Two of these go into the slipping brake of each reel, so the yearly need is 60,000. Each one lies between two dry friction discs of phenolic laminate, 28 mm outside and 12.2 mm inside, and must turn with the crankshaft while they turn with the gear. The shaft is 7.95 mm across with two flats 6.0 mm apart, and the disc must slide along it. The gear's recess around the pack is 28.4 mm in diameter. At full brake the pack is pressed with 410 N, and each disc passes 2.4 N·m to the shaft through its two faces. Every millimetre of thickness makes the reel wider. Some salt moisture gets in.

The small flats decide the material. Only half of each flat bears, so 2.4 N·m on a 1 mm disc presses them with about 270 MPa on average and twice that at the corners. Soft stainless would be hammered out there. Hard 301 spring strip holds at 1 mm, and it resists the salt moisture.

At 28 mm outside, it covers the friction discs fully and clears the recess by 0.2 mm all round. The hole is 8.1 mm with flats 6.1 mm apart, so the disc slides as the pack is squeezed.

Strip already has the thickness and finish the faces need, so the disc is simply blanked. Tumbling then takes off the burr, which would otherwise cut into the laminate.

The model, in CadQuery:

```python
"""Keyed disc."""

import cadquery as cq

DISC_D = 28
KEYED_T = 1
CRANK_D = 8
CRANK_AF = 6


def keyhole(length, across=CRANK_AF, d=CRANK_D):
    return (
        cq.Workplane("XY")
        .circle((d + 0.1) / 2)
        .extrude(length)
        .intersect(cq.Workplane("XY").rect(2 * d, across + 0.1).extrude(length))
    )


d = DISC_D
length = KEYED_T

ring = cq.Workplane("XY").circle(d / 2).extrude(length).cut(keyhole(length))

result = ring
```
